A 0.4 kg battery pack lies in a well under a robot vacuum, held from below by a screwed cover. It must not rattle, even when the user turns the robot over to clean it.

- The pack is 135 x 38 x 38 mm.
- Between its top and the well's roof there is a gap of 1.5 mm.
- The roof is flat over a width of 36 mm; beyond that it curves down into the walls.
- Two of these parts act on each pack, 45 mm either side of its middle.
- They must stay in place on the roof while the pack is out.
- They have to take up the scatter of moulded parts and of the pack.
- Needed: 600,000 a year.

A gap that varies calls for something soft, so this is a foam pad 2 mm thick. In the 1.5 mm gap it is squeezed by a quarter, which leaves travel both ways for scatter.

It measures 22 x 34 mm. The 34 mm lies across the well and stays on the 36 mm of flat roof, clear of the curved corners.

Turned over, the pack weighs 3.9 N on the two pads. A foam that resists with 5 kPa at this squeeze presses with 22 x 34 x 0.005 = 3.7 N each, or 7.5 N together, so the pack stays on its cover.

The pads are die-cut from self-adhesive sheet, with 2 mm corner radii so that the corners don't peel.

The part in OpenSCAD (millimetres):

```openscad
// Battery pad.

$fn = 96;

width = 22;
length = 34;
radius = 2;
height = 2;

// Rounded rectangle, centred on the origin.
module pad(width, length, radius) {
    offset(r = radius)
        square([width - 2 * radius, length - 2 * radius], center = true);
}

linear_extrude(height = height)
    pad(width, length, radius);
```
